The cover closes the inner side of a small greased robot gearbox, 18.8 mm wide across the box and 23.2 over its strap hooks, and keeps its gears in their planes. Heights are from the seam and x from the output axis toward the motor: the shaft tapers from 5.64 mm at height 1 to 5.50 at 9.4, an idler gear on it ends at height 1, and a crown gear of 8.9 mm radius turns at x = 12 on a 2 mm pin, with its back at 4 and the pin's end at 7.8. The motor's pinion pushes the crown's motor-side edge toward the cover, the wheel puts up to 14 N on this end of the shaft, M3 screws pass at (20.5, ±8.5), the 20 mm motor with flats 15 apart lies on the seam from x = 28, held by a strap at x = 33.5, and 10,000 are needed yearly.

Three things must be stopped at three heights, and a moulding in ABS, parted at the seam, does that without washers.

The shaft bearing is a boss that hangs from the 1.1 mm side wall. The crown gear sweeps to within 3.1 mm of the shaft's axis, so on that side the boss stops at height 4.5. On the other side it reaches down to 1.1 and holds the idler with 0.1 mm of end play. The bore has the shaft's own taper and 0.1 mm of play.

A second boss, round the pin, ends at 4.1 behind the crown and holds the pin over about 3 mm. The crown is driven at its edge and would tilt there, so a small pad stands behind that spot at the same height.

The neck's flats hold the front 10 mm of the motor, and a hook on it takes the strap. Sockets and screw holes receive the other half's dowels and screws.

The part in build123d (millimetres):

```python
"""Gearbox cover. The inner half, with the bosses that keep the gears in their planes."""

import math
from build123d import *

BOX_W, BOX_H, BOX_REAR, BOX_CORNER, BOX_WALL = 18.8, 22.6, 26.8, 3.5, 1.3
SIDE_WALL = 1.1
NECK_END, NECK_W, PINION_ROOM = 38, 17.4, 3.7
PINION_STOP, BULKHEAD_HOLE = 0.4, 2.8  # pulled back so far, the motor hangs by its pinion on the bulkhead, still in mesh
PAD_L, PAD_W = 2.4, 1.2  # backs the crown gear where the pinion drives it
MOUNT_X, MOUNT_PITCH, MOUNT_HOLE = 20.5, 17, 3.1
CASE_SCREW_X, CASE_SCREW_Y, CASE_SCREW_SEAT = 24.2, 6.4, 4
CASE_SCREW_D = 1.7
CASE_SCREW_L = 10
DOWEL_AT, DOWEL_D, DOWEL_H = 8.5, 1.6, 2.5
PEG_D = 4
TAB_L, TAB_W, TAB_T, TAB_HOLE = 5, 5, 2.6, 2
HOOK_X, HOOK_POST, HOOK_LIP, HOOK_W, HOOK_T = 33.5, 2, 1.8, 4, 1.2
IDLER_SEAT = 5.8
PIN_D, PIN_L, PIN_FROM, PIN_ROOM = 2, 18, -10.2, 0.5  # ISO 2338
RUN = 0.2
GEAR_PLAY, SEAT_PLAY = 0.1, 0.05  # greased bores of gears and shaft; seats of pin and motor. Together they open a mesh by 0.17
END_PLAY = 0.1  # at each of the three thrust faces on an axis
DRAFT, ROOT_R = 1, 0.4
MODULE = 0.5
Z_SMALL = 12
Z_LARGE = 36
CENTRES = MODULE * (Z_SMALL + Z_LARGE) / 2
FLOOR_Z = -8  # where output gear and third gear begin
SECOND_TO = 1
CROWN_BACK = 4
CROWN_OUT = 8.9
PINION_FROM, PINION_L = 19.8, 5
MOTOR_X = 28
MOTOR_D = 20
MOTOR_FLATS = 15
NOSE_D = 6
NOSE_L = 1.6
STRAP_T = 1.5
HOOK_UNDER = NECK_W / 2 + STRAP_T + RUN
BULKHEAD_X = PINION_FROM + PINION_L + PINION_STOP
MOUNTS = [(MOUNT_X, s * MOUNT_PITCH / 2) for s in (-1, 1)]
CASE_SCREWS = [(CASE_SCREW_X, s * CASE_SCREW_Y) for s in (-1, 1)]
CORED = [(BOX_REAR - 2.2, s * (BOX_H / 2 - 2.2)) for s in (-1, 1)]
DOWELS = [(-DOWEL_AT, s * DOWEL_AT) for s in (-1, 1)]


def lean(height, degrees=DRAFT):
    return height * math.tan(math.radians(degrees))


def turned(*points):
    """A half section (r, z) in the XZ plane, to revolve about Z."""
    with BuildSketch(Plane.XZ) as section:
        Polygon(*points, align=None)
    return section.sketch


def cone(d, z0, z1, degrees=DRAFT / 2):
    """The half section of a boss or cored hole: d across at z0, narrowing toward z1."""
    return turned((0, z0), (d / 2, z0), (d / 2 - lean(abs(z1 - z0), degrees), z1), (0, z1))


def pin(d, z0, z1, degrees=DRAFT / 2):
    with BuildPart() as part:
        revolve(cone(d, z0, z1, degrees), Axis.Z)
    return part.part


def seat_d(z):
    """The output shaft's drafted round, on which the second gear and the cover run."""
    return IDLER_SEAT - 2 * lean(z - FLOOR_Z, DRAFT / 2)


def along_motor(d, flats, x0, x1):
    """A flat-sided round along the motor's axis."""
    with BuildPart() as part:
        with BuildSketch(Plane.YZ.offset(x0)):
            Circle(d / 2)
            Rectangle(d, flats, mode=Mode.INTERSECT)
        extrude(amount=x1 - x0)
    return part.part


def slab(x0, x1, width, z0, z1, degrees=DRAFT):
    """A drafted block from z0, narrowing toward z1."""
    with BuildPart() as part:
        with BuildSketch(Plane(((x0 + x1) / 2, 0, z0), (1, 0, 0), (0, 0, z1 - z0))):
            Rectangle(x1 - x0, width)
        extrude(amount=abs(z1 - z0), taper=degrees)
    return part.part


def half_room(side):
    """The room in one half (side -1: case, 1: cover) for the gears and the motor."""
    deep, r, throat = BOX_W / 2 - SIDE_WALL, BOX_H / 2 - BOX_WALL, CENTRES + CROWN_OUT
    with BuildPart() as room:
        with BuildSketch(Plane((0, 0, 0), (1, 0, 0), (0, 0, side))):
            with BuildLine():
                ThreePointArc((0, r), (-r, 0), (0, -r))
                for s in (-1, 1):
                    Line((0, s * r), (CENTRES, s * r))
                    RadiusArc((CENTRES, s * r), (throat, s * PINION_ROOM), s * (r + 0.8))
                    Line((throat, s * PINION_ROOM), (BULKHEAD_X, s * PINION_ROOM))
                Line((BULKHEAD_X, -PINION_ROOM), (BULKHEAD_X, PINION_ROOM))
            make_face()
        extrude(amount=deep, taper=DRAFT)
        fillet(room.faces().sort_by(Axis.Z)[-1 if side > 0 else 0].edges(), ROOT_R)
        add(along_motor(MOTOR_D + 2 * SEAT_PLAY, MOTOR_FLATS + 2 * SEAT_PLAY, MOTOR_X - 1, NECK_END + 3) & slab(MOTOR_X - 0.05, NECK_END + 2, 2 * BOX_H, 0, side * BOX_W, DRAFT / 2))
        add(along_motor(NOSE_D + SEAT_PLAY, BOX_W, 0, MOTOR_X + 1) & slab(MOTOR_X - NOSE_L - RUN, NECK_END, BOX_H, 0, side * BOX_W))
        add(along_motor(BULKHEAD_HOLE, BOX_W, BULKHEAD_X - 1, MOTOR_X) & slab(0, NECK_END, BOX_H, 0, side * BOX_W))
        # The core that forms the hook's underside
        add(slab(HOOK_X - HOOK_LIP - 0.3, HOOK_X + 0.1, HOOK_W + 0.6, side * (MOTOR_FLATS / 2 - 0.5), side * HOOK_UNDER, 3))
    return room.part


def half_shell(side):
    """What both halves share: box, neck, end tab, strap hook, inner room and mounting holes."""
    neck = along_motor(BOX_H - 0.2, NECK_W, BOX_REAR - 1, NECK_END + 1) & slab(0, NECK_END, 2 * BOX_H, 0, side * BOX_W)
    seam = Plane((0, 0, 0), (1, 0, 0), (0, 0, side))
    with BuildPart() as shell:
        with BuildSketch(seam) as plan:
            with Locations((-BOX_H / 2, 0)):
                Rectangle(BOX_REAR + BOX_H / 2, BOX_H, align=(Align.MIN, Align.CENTER))
            fillet(plan.vertices().group_by(Axis.X)[0], BOX_CORNER)
        extrude(amount=BOX_W / 2, taper=DRAFT)
        fillet(shell.faces().sort_by(Axis.Z)[-1 if side > 0 else 0].edges(), 0.4)
        add(neck)
        with BuildSketch(seam) as tab:
            with Locations((-BOX_H / 2 - TAB_L, 0)):
                Rectangle(TAB_L + 0.5, TAB_W, align=(Align.MIN, Align.CENTER))
            fillet(tab.vertices().group_by(Axis.X)[0], 1)
            with Locations((-BOX_H / 2 - TAB_L / 2, 0)):
                Circle(TAB_HOLE / 2, mode=Mode.SUBTRACT)
        extrude(amount=TAB_T / 2)
        add(slab(HOOK_X, HOOK_X + HOOK_POST, HOOK_W, side * (NECK_W / 2 - 0.5), side * HOOK_UNDER, 0))
        add(slab(HOOK_X - HOOK_LIP, HOOK_X + HOOK_POST, HOOK_W, side * HOOK_UNDER, side * (HOOK_UNDER + HOOK_T), 0))
        add(half_room(side), mode=Mode.SUBTRACT)
        for at in MOUNTS:
            with Locations(at):
                add(pin(MOUNT_HOLE + 2 * lean(BOX_W / 2, DRAFT / 2), 0, side * BOX_W / 2), mode=Mode.SUBTRACT)
    return shell.part


roof, face = BOX_W / 2 - SIDE_WALL, BOX_W / 2
bore, over = seat_d(SECOND_TO) + GEAR_PLAY, CROWN_BACK + END_PLAY
with BuildPart() as cover:
    add(half_shell(1))
    # Shaft bearing; its front half reaches past the crown gear to the second gear
    revolve(cone(bore + 2.5, roof, SECOND_TO + END_PLAY, DRAFT), Axis.Z)
    add(slab(0, CENTRES, CENTRES, 0, over + 0.4, DRAFT), mode=Mode.SUBTRACT)
    revolve(cone(bore, SECOND_TO, face), Axis.Z, mode=Mode.SUBTRACT)
    add(slab(CENTRES + CROWN_OUT - PAD_L - RUN, CENTRES + CROWN_OUT - RUN, PAD_W, roof, over))
    with Locations((CENTRES, 0)):
        add(pin(PEG_D + 0.6, roof, over, DRAFT))
        add(pin(PIN_D + SEAT_PLAY, over, PIN_FROM + PIN_L + PIN_ROOM, 0), mode=Mode.SUBTRACT)
        add(pin(PIN_D + 0.7, over, over + 0.4, 45), mode=Mode.SUBTRACT)
    with Locations(DOWELS):
        add(pin(DOWEL_D + 0.15, 0, DOWEL_H + 0.5, 0), mode=Mode.SUBTRACT)
        add(pin(DOWEL_D + 0.5, face, DOWEL_H + 0.5), mode=Mode.SUBTRACT)
    with Locations(CASE_SCREWS):
        add(pin(0.8 * CASE_SCREW_D, 0, CASE_SCREW_L - CASE_SCREW_SEAT, 0), mode=Mode.SUBTRACT)
        add(pin(2, face, CASE_SCREW_L - CASE_SCREW_SEAT), mode=Mode.SUBTRACT)
    with Locations(CORED):
        add(pin(1.8, 0, roof), mode=Mode.SUBTRACT)

result = cover.part
```
